A drone's lift-off cover has a wall only 1 mm thick, and that edge alone can't be trusted to find the foam gasket under it. Please design a piece that widens it all round, level with the edge.

Measure everything inward from the cover's outer outline. At its edge the wall takes 0 to 1 mm, at the nose 0 to 1.1 mm; above that it leans inward, by 0.13 mm per mm of height at the tail and up to 0.46 mm at the nose. The gasket lies from 0.3 to 8.8 mm and is pressed from 3 to 2 mm. An upright lip on the hull begins at 9.9 mm. Cover and hull move with heat and damp, so the cover may sit 4 mm off in any direction; it must still seal and must not ride up on the lip.

On each side the outline runs through x/y 38/-420, 148/-138, 281/-72, 281/122, 144/186, 72/312 mm, with corners rounded from 12, 40, 18, 18, 40 and 40 mm to either side of them. Rain, sun, -5 to 40 °C. We need 100 a year.

The 4 mm of movement sets the width. If the cover shifts outward, the inner edge must still lie about 1 mm over the gasket, so it has to start at 5.3 mm or more. If it shifts inward, it must stop short of the lip at 9.9 mm, so it may reach 5.9 mm at most. I put it at 5.5 mm: a strip 4.4 mm wide at its underside, from the wall's inner face, which lies at 1.1 mm at most. That leaves 1.2 mm on the gasket one way and 0.4 mm to the lip the other way.

EPDM rubber stands sun and rain, and bends with the thin cover. At 2 mm thick it is stiff enough to press the soft foam, and gives the glue an edge 2 mm high against the wall.

That edge slants with the leaning wall, from 1.1 mm at the underside to 2.1 mm at the top. An upright edge at 1 mm would run into the wall with its upper corner, by 0.3 mm at the tail and 1 mm at the nose. Pushed in by that 1 mm, the inner edge would lie at 6.5 mm and, with the cover 4 mm off, run 0.6 mm into the lip. At the height of the strip's top the wall's inner face lies at 1.1 + 2 x 0.46 = 2.0 mm at the nose and 1 + 2 x 0.13 = 1.3 mm at the tail, so the slant clears it by 0.1 to 0.8 mm; glue fills the wedge that is left.

It is one closed flat ring, cut by laser from sheet. That avoids joints, which would leak, and needs no tool at this volume. After the laser, a knife tilted by 27° trims the outer edge to its slant. The wide face goes down, onto the gasket.

The part in FreeCAD (millimetres):

```python
"""Rim strip."""

import math
import FreeCAD as App
import Part
from FreeCAD import Vector

SEAM = [(38, -420, 12), (148, -138, 40), (281, -72, 18), (281, 122, 18), (144, 186, 40), (72, 312, 40)]  # right half from the nose: x, y, blend
RIM_FROM, RIM_W, RIM_T = 1.1, 4.4, 2  # a strip widens the canopy's edge, which stays on the gasket and off the lip over 4 mm each way
RIM_SLANT = 1  # the outer edge leans in by so much from underside to top, clear of the canopy's leaning wall


def mirrored(half):
    return half + [(-x, *rest) for x, *rest in reversed(half)]


def seam_outline(inward, z=0):
    """The seam seen from above, set in by so much."""
    def set_in(point, along):
        # the outline runs anticlockwise, so its inside is on the left
        return point + Vector(-along.y, along.x, 0) * inward

    corners = mirrored(SEAM)
    arcs = []
    for a, (x, y, blend), b in zip(corners[-1:] + corners, corners, corners[1:] + corners[:1]):
        corner = Vector(x, y, z)
        before = Vector(x - a[0], y - a[1], 0).normalize()
        after = Vector(b[0] - x, b[1] - y, 0).normalize()
        turn = before.getAngle(after)
        radius = round(blend / math.tan(turn / 2))
        setback = radius * math.tan(turn / 2)
        middle = corner + (after - before).normalize() * (radius / math.cos(turn / 2) - radius)
        arcs.append((
            set_in(corner - before * setback, before),
            set_in(middle, (before + after).normalize()),
            set_in(corner + after * setback, after),
        ))

    edges = []
    for arc, following in zip(arcs, arcs[1:] + arcs[:1]):
        edges.append(Part.Arc(*arc).toShape())
        edges.append(Part.LineSegment(arc[2], following[0]).toShape())
    return Part.Wire(edges)


strip = Part.makeLoft(
    [seam_outline(inward, z) for inward, z in ((RIM_FROM, 0), (RIM_FROM + RIM_SLANT, RIM_T))],
    True,  # solid
    True,  # ruled
)
opening = Part.Face(seam_outline(RIM_FROM + RIM_W)).extrude(Vector(0, 0, RIM_T))

result = strip.cut(opening)
Part.show(result)
```
